The crawler's side cover needs a standoff at its rear end, one on each side of the machine, so 200 a year.

Taking the track's centre line as datum, the standoff starts on the outer face of a 16 mm steel bearing plate, at 56, and ends at the back of a mounting strip, at 136. The strip is 190 high, 40 wide and 10 thick, and has a 6 mm hole in its middle. The standoff's centre is level with the track axles. The bearing plate reaches 38 above that level there, and further below it.

It holds a third of a 16.5 kg cover. Someone will also stand on the cover's edge one day: allow 1 kN at 150 from the datum. Mud and water get everywhere here.

This is a short cantilever between two flat faces 80 apart, so a square-cut piece of tube is enough. A solid bar would be heavier for no use, and a thin upright flat would bend easily when the cover is knocked lengthwise.

I take 30 x 30 x 3 tube in S235, 80 long. It leaves 5 each side on the 40 strip for a weld, and sits well inside the bearing plate's edge. A person's 1 kN acts 94 from the bearing plate and bends the tube by 94 N m / 2,340 mm³ = 40 MPa, so mild steel will do.

Both ends are welded all round, which closes the tube. The hole in the strip opens into it and serves as the vent, so the tube itself needs no drilling: it is one saw length with two square ends.

The part in build123d (millimetres):

```python
"""Rear plate arm. It lies along x, which points across the machine; x = 0 is its middle, 96 from the track's centre line."""

from build123d import *

TRACK_W = 300
SHEET_T = 4
HEAVY_T = 16
BEAM = (80, 60, 4)  # tubes: width, height, wall; their corners have twice the wall as radius
ARM = (30, 30, 3)
BEAM_W, BEAM_H = BEAM[:2]
VENT_D = 6
STRIP_T = 10
ARM_L = TRACK_W / 2 - BEAM_W / 2 - SHEET_T - STRIP_T
TOP = (Align.CENTER, Align.CENTER, Align.MAX)
size = ARM
length = ARM_L - HEAVY_T
vent = False

width, height, wall = size
with BuildPart() as p:
    with BuildSketch(Plane.YZ):
        RectangleRounded(width, height, 2 * wall)
        RectangleRounded(width - 2 * wall, height - 2 * wall, wall, mode=Mode.SUBTRACT)
    extrude(amount=length / 2, both=True)
    if vent:
        Cylinder(VENT_D / 2, height, align=TOP, mode=Mode.SUBTRACT)

result = p.part
```
